Rail for the -y side of a sliding yoke that weighs 180 N with its rails. Datum: x = 0 at the rear pole's axis, height 0 on the track's line, yoke shut.

- It lies against the yoke's side, 35 from the middle plane. A guide plate faces it at 46.25. The channel round it is open from -22 to +30.
- M6 countersunk screws into the yoke: x = 0, 177.5, 355.
- Two 26 mm rollers, 8 wide, at x = -80 and 5, starting 41.5 from the middle plane. Worst load 283 N each.
- Travel 440 toward -x. A 6 mm pad on a plate welded across the front end then meets the front roller.
- M5 screws for cross bars: x = 452, 7 up, countersunk; and x = -103, with a 20 mm buffer round its head.
- For the first 50 mm of travel the yoke lies on its poles, so the front roller must carry nothing.
- The yoke is 70 square. The track's line runs from 2 above the yoke's middle at its rear end to 2 below at its front end. With its rails it must pass through a bearing's bore of 100.

400 a year.

Rollers run on its lips, so I mill it from C45 flat, which is hard enough untreated, and brush it. C45 can crack beside a cold weld, so the front end is heated to about 250 °C before the end plate is welded on, and cools slowly. Then I blacken the rail.

The bar is 11 mm thick and leaves 0.25 mm to the guide plate. A track 26.4 mm wide and 5.5 mm deep gives the rollers 0.4 mm of play. That leaves a 5.5 mm web for the screws and 4.3 mm lips, 35 mm over all. With 283 N about 3.3 mm out from the web, spread over 10 mm of lip, the stress is 30 MPa.

The bore of 100 allows no bigger bar. The rail's outer corners are 35 + 11 = 46 mm out and up to 17.5 + 2 = 19.5 mm above or below the yoke's middle. That is √(46² + 19.5²) = 49.96 mm from it, just inside the bore's radius of 50.

The front end follows from the travel: 5 + 13 + 440 + 6 = 464. The rear end is at -115, 12 mm past the tail screw.

To free the front roller, the upper lip has a dip 2.5 mm deep, which ends in a ramp at x = 56, 51 mm ahead of that roller. The lip is only 1.8 mm thick there, but it carries nothing. Countersunk heads keep the track clear, and a 0.2 mm round takes the sharp edges off for the hand.

CAD program (CadQuery, mm):

```python
"""Near rail, on the -y side. The track's line, the brief's height 0, is at z = 397 here."""

import cadquery as cq

CLEARANCE = {3: 3.4, 4: 4.5, 5: 5.5, 6: 6.6, 8: 9}
COUNTERSINK = 2.24  # ISO 10642 head, in diameters
BRUSH_R = 0.2  # the round that the deburring brush leaves on a milled edge
LEG = 70
WINDOW_W = 250
SLEEVE_D = 140
COIL_X = LEG / 2 + WINDOW_W + SLEEVE_D / 2
RAIL_X0, RAIL_X1, RAIL_H, RAIL_T, RAIL_WEB, TRACK = -115, 464, 35, 11, 5.5, 26.4  # yoke and rails pass a bore of 100
TRACK_Y, TRACK_Z = LEG / 2 + RAIL_WEB, 397
YOKE_SCREWS = [(x, TRACK_Z) for x in (0, COIL_X / 2, COIL_X)]
BAR_INSET = 12
HANDLE_AT, TAIL_AT = (RAIL_X1 - BAR_INSET, TRACK_Z + 7), (RAIL_X0 + BAR_INSET, TRACK_Z)
DIP_X1, DIP_RAMP, DIP_DEPTH, DIP_R = 43, 13, 2.5, 12
DIP_X0 = -12


def rail_dip():
    lip = TRACK_Z + TRACK / 2
    points = [
        (DIP_X0 - DIP_RAMP, lip),
        (DIP_X1 + DIP_RAMP, lip),
        (DIP_X1, lip + DIP_DEPTH),
        (DIP_X0, lip + DIP_DEPTH),
    ]
    return cq.Sketch().polygon([*points, points[0]]).vertices(">Y").fillet(DIP_R).reset()


rail_end = cq.Workplane("YZ", origin=(RAIL_X0, 0, 0))
track_floor = cq.Workplane("XZ", origin=(0, -TRACK_Y, 0))

track = (
    rail_end.moveTo(-TRACK_Y - RAIL_T / 2, TRACK_Z)
    .rect(RAIL_T, TRACK)
    .extrude(RAIL_X1 - RAIL_X0)
)
dip = track_floor.placeSketch(rail_dip()).extrude(RAIL_T)

part = (
    cq.Workplane("YZ", origin=(RAIL_X0, 0, 0))
    .moveTo(-LEG / 2 - RAIL_T / 2, TRACK_Z)
    .rect(RAIL_T, RAIL_H)
    .extrude(RAIL_X1 - RAIL_X0)
    .cut(track)
    .cut(dip)
)

# the rear end and the long outer edges are brushed; the front end is left square for its weld
part = part.faces("<X or <Y or >Y").edges("not >X").fillet(BRUSH_R)

for d, places in ((6, YOKE_SCREWS), (5, [HANDLE_AT])):
    part = (
        part.copyWorkplane(cq.Workplane("XZ", origin=(0, -TRACK_Y, 0)))
        .pushPoints(places)
        .cskHole(CLEARANCE[d], d * COUNTERSINK, 90)
    )
part = (
    part.copyWorkplane(cq.Workplane("XZ", origin=(0, -TRACK_Y, 0)))
    .pushPoints([TAIL_AT])
    .hole(CLEARANCE[5])
)

result = part
```
